A small servo motor turns the load at the end of a palletizing arm, through a compact reducer below it. Design the piece between the two. Heights are from the top of the reducer's rim.

- Reducer: rim 130 mm across, 18 mm thick; spigot 70 mm, 6 mm high. Six M6 screws on a 116 mm circle go down through this part and the rim into the wrist casting, and hold the reducer against 300 N m.
- Motor: 60 mm square, face at 37 mm, pilot 50 x 3 mm, four M5 screws on 70 mm, 1.5 kg.
- The input gear's sleeve, 24 mm across, turns in the middle.
- Surrounding cup: 131 mm bore.
- Every gram here is carried by the whole arm.

Yearly need: 150.

Mass decides the material. In aluminium the piece weighs about 0.56 kg; in steel it would be 1.6 kg, at the far end of the arm. The load allows it: 300 N m on six screws is 300 / 0.058 / 6 = 0.86 kN each, held by friction.

It is turned from 6061 bar. The 70 and 50 mm bores locate reducer and motor on one axis. A 12 mm flange, 129.8 mm across, covers the rim; its counterbores sink the M6 heads flush and leave 6 mm under them. Above it the body narrows to 84 mm, just enough for the motor's corners and for M5 threads 12 mm deep. A shallow groove runs round this body.

The piece is tumbled to take off sharp edges, then anodised.

CAD program (build123d, mm):

```python
"""Wrist adapter."""

import math
from collections import namedtuple
from build123d import *

LEAD_IN = 0.5  # chamfer on seats, spigots and shaft ends
PITCH = {3: 0.5, 4: 0.7, 5: 0.8, 6: 1, 8: 1.25, 10: 1.5, 12: 1.75, 16: 2, 20: 2.5}  # ISO 261, coarse
CLEAR = {3: 3.4, 4: 4.5, 5: 5.5, 6: 6.6, 8: 9, 10: 11, 12: 13.5, 16: 17.5}  # ISO 273, medium
COUNTERBORE = {6: 11, 8: 15, 10: 18, 12: 20, 16: 26}
DRILL_POINT, JIG_POINT = 140, 118


def polar(length, angle):
    return length * math.cos(math.radians(angle)), length * math.sin(math.radians(angle))


def circle(diameter, count, start=0, at=(0, 0)):
    """The places on a bolt circle."""
    return [(at[0] + x, at[1] + y) for x, y in (polar(diameter / 2, start + 360 * k / count) for k in range(count))]


def up(z):
    return Plane.XY.offset(z)


Holes = namedtuple("Holes", "plane places kind d depth seat pitch spare", defaults=[None, None, 3])
Turned = namedtuple("Turned", "outside inside grooves inner_grooves bevels", defaults=[(), (), (), ()])
Bevel = namedtuple("Bevel", "d z size angle", defaults=[45])  # size: in radius; angle: to the axis
Servo = namedtuple("Servo", "frame flat core flange body cap length pilot pilot_length pcd screw shaft shaft_length key tap socket socket_at")
WRIST_SERVO = Servo(60, 38, 60, 7, 76, 56, 82, 50, 3, 70, 5, 14, 30, (5, 5, 16), 5, 12, 70)
Reducer = namedtuple("Reducer", "ratio carrier body rim rim_from rim_to spigot spigot_to pcd screws screw pilot pilot_length out_pcd out_screws out_screw pinion")
WRIST_REDUCER = Reducer(100, 92, 102, 130, 36, 54, 70, 60, 116, 6, 6, 40, 4, 78, 8, 6, (24, 14))
WRIST_ADAPTER_FLANGE, WRIST_ADAPTER_BOSS, WRIST_ADAPTER_HEIGHT, WRIST_ADAPTER_GRIP = 12, 84, 37, 6
WRIST_ADAPTER = Turned([(WRIST_REDUCER.rim - 0.2, 0, WRIST_ADAPTER_FLANGE), (WRIST_ADAPTER_BOSS, WRIST_ADAPTER_FLANGE, WRIST_ADAPTER_HEIGHT)], [(WRIST_REDUCER.spigot, 0, 7), (WRIST_SERVO.pilot, 7, WRIST_ADAPTER_HEIGHT)],
                       grooves=[(WRIST_ADAPTER_BOSS - 2, 25, 27)])
WRIST_ADAPTER_HOLES = Holes(up(WRIST_ADAPTER_FLANGE), circle(WRIST_REDUCER.pcd, WRIST_REDUCER.screws), "drill", CLEAR[6], WRIST_ADAPTER_FLANGE, (COUNTERBORE[6], WRIST_ADAPTER_FLANGE - WRIST_ADAPTER_GRIP))
WRIST_ADAPTER_TAPS = Holes(up(WRIST_ADAPTER_HEIGHT), circle(WRIST_SERVO.pcd, 4, 45), "tap", 5, 12)


def belt(circles, grow=0):
    """The outline drawn counter-clockwise round circles (x, y, radius), like a belt round pulleys; a negative radius bends it inward."""
    circles = [(x, y, r + grow if r else 0) for x, y, r in circles]
    if len(circles) == 1:
        return Face(Wire.make_circle(circles[0][2], Plane(circles[0][:2])))
    pairs = list(zip(circles, circles[1:] + circles[:1]))
    ways = [math.atan2(b[1] - a[1], b[0] - a[0]) + math.asin((a[2] - b[2]) / math.dist(a[:2], b[:2])) for a, b in pairs]
    on = lambda c, way: (c[0] + c[2] * math.sin(way), c[1] - c[2] * math.cos(way))
    edges = []
    for (a, b), come, go in zip(pairs, ways[-1:] + ways, ways):
        if a[2]:
            turn = (go - come) % math.tau if a[2] > 0 else -((come - go) % math.tau)
            edges.append(Edge.make_three_point_arc(on(a, come), on(a, come + turn / 2), on(a, go)))
        edges.append(Edge.make_line(on(a, go), on(b, go)))
    return Face(Wire(edges))


def rounded(*corners):
    """The circles that round the corners (x, y, radius) of a counter-clockwise polygon."""
    circles = []
    for before, (x, y, r), after in zip(corners[-1:] + corners, corners, corners[1:] + corners[:1]):
        a, b = (Vector(p[0] - x, p[1] - y).normalized() for p in (before, after))
        centre = Vector(x, y) + (a + b).normalized() * r / math.sin(math.radians(a.get_angle(b) / 2))
        circles.append((centre.X, centre.Y, math.copysign(r, b.cross(a).Z)))
    return circles


def spun(*corners, plane=Plane.XY):
    """A solid of revolution about the plane's axis, through corners (radius, height) or (radius, height, rounding)."""
    with BuildPart() as part:
        revolve(Plane.XZ * belt(rounded(*[(*c, 0)[:3] for c in corners])), Axis.Z)
    return plane * part.part


def section(shape, edge=LEAD_IN):
    """The half section (radius, z) of a turned shape, counter-clockwise, with its outer corners chamfered."""
    start, end = shape.outside[0][1], shape.outside[-1][2]
    inside = list(shape.inside)
    if not inside or inside[-1][2] < end:
        inside.append((0, inside[-1][2] if inside else start, end))
    points = [(d / 2, z) for d, *span in shape.outside for z in span] + [(d / 2, z) for d, *span in inside for z in span][::-1]
    out = []
    for before, here, after in zip(points[-1:] + points, points, points[1:] + points[:1]):
        a, b = (Vector(p[0] - here[0], p[1] - here[1]).normalized() for p in (before, after))
        _, _, size, angle = next((bevel for bevel in shape.bevels if math.dist(here, (bevel.d / 2, bevel.z)) < LEAD_IN), Bevel(0, 0, edge))
        legs = [size if abs(v.X) > abs(v.Y) else size / math.tan(math.radians(angle)) for v in (a, b)]
        fits = here[0] and b.cross(a).Z > 0 and all(0 < leg < math.dist(here, end) - 1e-6 for leg, end in zip(legs, (before, after)))
        out += [(here[0] + leg * v.X, here[1] + leg * v.Y) for leg, v in zip(legs, (a, b))] if fits else [here]
    return out


def profile(shape, edge=LEAD_IN):
    """The sketch that is revolved about z."""
    with BuildSketch(Plane.XZ) as sketch:
        Polygon(*section(shape, edge), align=None)
        for d, z0, z1 in shape.grooves:
            with Locations((d / 2, z0)):
                Rectangle(10, z1 - z0, align=Align.MIN, mode=Mode.SUBTRACT)
        for d, z0, z1 in shape.inner_grooves:
            with Locations((0, z0)):
                Rectangle(d / 2, z1 - z0, align=Align.MIN, mode=Mode.SUBTRACT)
    return sketch.sketch


def core_drill(holes):
    """Diameter and full depth of the drill that goes before a tap or reamer."""
    if holes.kind in ("ream", "gauge"):
        return holes.d - (0.2 if holes.d <= 13 else 0.25), holes.depth + 2
    pitch = holes.pitch or PITCH[holes.d]
    return round(holes.d - pitch + 0.01, 1), holes.depth + holes.spare * pitch


def drill(*patterns):
    """Cuts patterns of holes into the part that is being built."""
    for holes in patterns:
        r = holes.d / 2
        if holes.kind in ("tap", "ream"):
            core, deep = core_drill(holes)
            corners = [(0, -deep - core / 2 / math.tan(math.radians(DRILL_POINT / 2))), (core / 2, -deep), (core / 2, -holes.depth), (r, -holes.depth)]
        elif holes.kind in ("blind", "gauge"):
            corners = [(0, -holes.depth - r / math.tan(math.radians(JIG_POINT / 2))), (r, -holes.depth)]
        else:
            corners = [(0, -holes.depth - 1), (r, -holes.depth - 1)]
        if holes.kind == "countersink":
            corners += [(r, r - holes.seat[0] / 2), (holes.seat[0] / 2, 0)]
        elif holes.seat:
            corners += [(r, -holes.seat[1]), (holes.seat[0] / 2, -holes.seat[1])]
        tool = spun(*corners, (corners[-1][0], 0.01), (0, 0.01))
        add([holes.plane.location * Pos(x, y) * tool for x, y in holes.places], mode=Mode.SUBTRACT)


with BuildPart() as adapter:
    revolve(profile(WRIST_ADAPTER), Axis.Z)
    drill(WRIST_ADAPTER_HOLES, WRIST_ADAPTER_TAPS)

result = adapter.part
```
